- The rigid front of a C20 mains plug, 230 V, 16 A. It guides the outlet and holds three blades.
- Datum: the plug's mouth; z runs back, axis in the middle.
- Recess for the outlet: 29 x 21 mm, 20 mm deep.
- Blades 6 x 2 mm: earth at y +4, live ones at x ±6.5, y -4. They go in from behind. Their crimps are 4.2 mm round, from z 28.5 to 34.5, and need insulation between them.
- Hot PVC is moulded round and into the back, as filling and handle. It must carry 80 N to this part.
- Outlets sit side by side: stay within 37 x 28 mm.
- 20,000 a year.

Hot PVC will be shot against this part, and afterwards it must still fit a standard outlet. Injection moulded PBT-GF30 V0 stays stiff through that and hardly swells in damp air.

The outside is 33 x 25 mm. The wall is 2 mm at the recess floor and about 1.6 mm at the mouth, because both faces have draft. A bridge 3.5 mm thick closes the recess. Its slots are 0.05 mm smaller than the blades, which holds them straight until the filling is in.

Behind the bridge a smaller collar, 24.6 x 17.6 mm, runs to z 28. Four windows, 5 x 2.5 mm, let the PVC flow through its long walls. They carry the pull: 80 N / 50 mm² = 1.6 MPa in shear. A ridge 1.2 mm high on each narrow side keys the handle as well.

A T of 1.6 mm walls stands between the three crimps and runs to z 34, so a crimp pushed aside during moulding meets a wall, not another pole.

The part in FreeCAD (millimetres):

```python
"""Shroud."""

import math

import FreeCAD as App
import Part
from FreeCAD import Vector

DRAFT = 0.6
WALL = 1.6
RECESS_W, RECESS_H, RECESS_DEPTH = 29, 21, 20
BLADE_W, BLADE_T, BLADE_SPAN, BLADE_RISE = 6, 2, 13, 8
BLADES = [(0, BLADE_RISE / 2), (BLADE_SPAN / 2, -BLADE_RISE / 2), (-BLADE_SPAN / 2, -BLADE_RISE / 2)]
SHROUD_W, SHROUD_H, SHROUD_L, SHROUD_R = 33, 25, 22, 3
BRIDGE_BACK, SOCKET_W, SOCKET_H, SOCKET_END = 23.5, 24.6, 17.6, 28
RIDGE_W, RIDGE_H, RIDGE_L = 10, 1.2, 2
WINDOW_X, WINDOW_W, DIVIDER_W = 5.5, 5, 17
BLADE_END = 34.5
BLADE_PRESS = 0.05

UP = Vector(0, 0, 1)


def centred_box(width, height, length, x, y, z):
    return Part.makeBox(width, height, length, Vector(x - width / 2, y - height / 2, z))


def rounded_rectangle(width, height, radius, z):
    x, y = width / 2, height / 2
    cx, cy = x - radius, y - radius
    return Part.Wire(
        [
            Part.makeLine(Vector(-cx, -y, z), Vector(cx, -y, z)),
            Part.makeCircle(radius, Vector(cx, -cy, z), UP, 270, 360),
            Part.makeLine(Vector(x, -cy, z), Vector(x, cy, z)),
            Part.makeCircle(radius, Vector(cx, cy, z), UP, 0, 90),
            Part.makeLine(Vector(cx, y, z), Vector(-cx, y, z)),
            Part.makeCircle(radius, Vector(-cx, cy, z), UP, 90, 180),
            Part.makeLine(Vector(-x, cy, z), Vector(-x, -cy, z)),
            Part.makeCircle(radius, Vector(-cx, -cy, z), UP, 180, 270),
        ]
    )


def rounded_block(width, height, radius, z, length, taper):
    inset = abs(length) * math.tan(math.radians(taper))
    profiles = [
        rounded_rectangle(width, height, radius, z),
        rounded_rectangle(width - 2 * inset, height - 2 * inset, radius - inset, z + length),
    ]
    if length < 0:
        profiles.reverse()
    return Part.makeLoft(profiles, True, True)


def socket():
    ridge = centred_box(SOCKET_W + 2 * RIDGE_H, RIDGE_W, RIDGE_L, 0, 0, SOCKET_END - RIDGE_L)
    return rounded_block(SOCKET_W, SOCKET_H, SHROUD_R, SHROUD_L, SOCKET_END - SHROUD_L, DRAFT).fuse(ridge)


def divider_profile(inset, z):
    corner = WALL / 2
    x, y = DIVIDER_W / 2 - inset, WALL / 2 - inset
    foot = -BLADE_RISE / 2 - 1 + inset
    bar = Part.makePolygon(
        [
            Vector(-corner, -y, z),
            Vector(-x, -y, z),
            Vector(-x, y, z),
            Vector(x, y, z),
            Vector(x, -y, z),
            Vector(corner, -y, z),
        ]
    )
    leg = Part.makePolygon(
        [Vector(y, -corner, z), Vector(y, foot, z), Vector(-y, foot, z), Vector(-y, -corner, z)]
    )
    right = Part.makeCircle(inset, Vector(corner, -corner, z), UP, 90, 180)
    left = Part.makeCircle(inset, Vector(-corner, -corner, z), UP, 0, 90)
    return Part.Wire(bar.Edges + [right] + leg.Edges + [left])


shroud = rounded_block(SHROUD_W, SHROUD_H, SHROUD_R, SHROUD_L, -SHROUD_L, DRAFT).cut(
    rounded_block(RECESS_W, RECESS_H, SHROUD_R - 1.5, RECESS_DEPTH, -RECESS_DEPTH, -DRAFT)
)
shroud = shroud.makeChamfer(0.4, [edge for edge in shroud.Edges if edge.BoundBox.ZMax < 0.01])
shroud = shroud.fuse(socket()).cut(
    rounded_block(
        SOCKET_W - 2 * WALL, SOCKET_H - 2 * WALL, SHROUD_R - 1, BRIDGE_BACK, SOCKET_END - BRIDGE_BACK, -DRAFT
    )
)

# the PVC filling runs through four windows
windows = [
    centred_box(WINDOW_W, SHROUD_H, SOCKET_END - RIDGE_L - BRIDGE_BACK, x, 0, BRIDGE_BACK)
    for x in (WINDOW_X, -WINDOW_X)
]

# walls between the crimps; their inner corners start almost sharp and widen with the draft
divider_length = BLADE_END - BRIDGE_BACK - 0.5
dividers = Part.makeLoft(
    [
        divider_profile(0.001, BRIDGE_BACK),
        divider_profile(divider_length * math.tan(math.radians(DRAFT)), BRIDGE_BACK + divider_length),
    ],
    True,
    True,
)

# the blades are pressed in from behind
blade_slots = [
    centred_box(BLADE_W - BLADE_PRESS, BLADE_T - BLADE_PRESS, BRIDGE_BACK - RECESS_DEPTH, x, y, RECESS_DEPTH)
    for x, y in BLADES
]

result = shroud.cut(windows).fuse(dividers).cut(blade_slots).removeSplitter()
Part.show(result)
```
